A ball screw drives the lift of a vacuum robot. Its lower end is held fast; its upper end runs in a small ball bearing that needs a guide.

Datum: the screw's axis at the underside of the frame's top ring, x pointing outward from the robot's axis.

- Bearing: 16 mm outside, 5 mm wide, from 1 to 6 mm below the ring. It must be free to shift 0.3 mm either way along the axis as screw and frame warm.
- Ring: its face begins about 20 mm out; it has M4 threads at x = 24.5, y = ±15.
- The lift carriage passes with a straight edge 12 mm from the screw's axis, on the side toward the robot's middle. The edge runs askew, about 42° from y; its nearest point is at x = -9, y = -8.
- A can's wall stands 32 mm out.
- Load: the screw's whirl at 1,200 rpm, about 1 N; nothing along the axis.
- Room air, up to 80 °C.
- 150 a year.

With about 1 N to carry, room decides the shape. The carriage's edge passes 12 mm from the screw's axis and the bearing alone takes 8 mm of that. A round nose of 21 mm diameter leaves a 2.5 mm wall round the bearing and 1.5 mm of air to the carriage.

From the nose a neck of the same width leads out to a cross bar, 11 mm wide and 41 mm long, which lies under the ring and takes the two M4 screws. The inner corners have a 4 mm radius that an end mill leaves by itself. The outer edge is 30 mm from the axis, so the can passes.

The plate is 8 mm thick and its bore goes straight through without a shoulder. It is finished to 16 H7, a sliding fit for the bearing. The bearing has 1 mm above it and 2 mm below, so it slides as the screw warms, and the screw is never squeezed lengthwise.

It is milled from 6061 plate: light, quick to cut and ample for the load.

The part in OpenSCAD (millimetres):

```openscad
// Screw end plate. Hangs under the top ring, +x outward. The bearing of the screw's free end slides in it as the screw warms.

$fn = 96;

END_BEARING = [8, 16, 5];
END_PLATE_T = 8;
END_PLATE_W = 21;
END_PLATE_EAR = 11;
END_PLATE_SCREWS = [[24.5, -15], [24.5, 15]];
CLEARANCE = 4.5;  // M4
FILLET = 4;
eps = 0.01;

module outline() {
    x = END_PLATE_SCREWS[1][0];

    // Rounds the inner corners between the plate and its ears.
    offset(r = -FILLET) offset(delta = FILLET)
        union() {
            circle(d = END_PLATE_W);
            translate([0, -END_PLATE_W / 2])
                square([x, END_PLATE_W]);
            hull()
                for (p = END_PLATE_SCREWS)
                    translate(p) circle(d = END_PLATE_EAR);
        }
}

// A hole right through the plate.
module hole(d) {
    translate([0, 0, -END_PLATE_T - eps])
        cylinder(d = d, h = END_PLATE_T + 2 * eps);
}

module plate() {
    difference() {
        translate([0, 0, -END_PLATE_T])
            linear_extrude(height = END_PLATE_T)
                outline();
        hole(END_BEARING[1]);
        for (p = END_PLATE_SCREWS)
            translate(p) hole(CLEARANCE);
    }
}

plate();
```
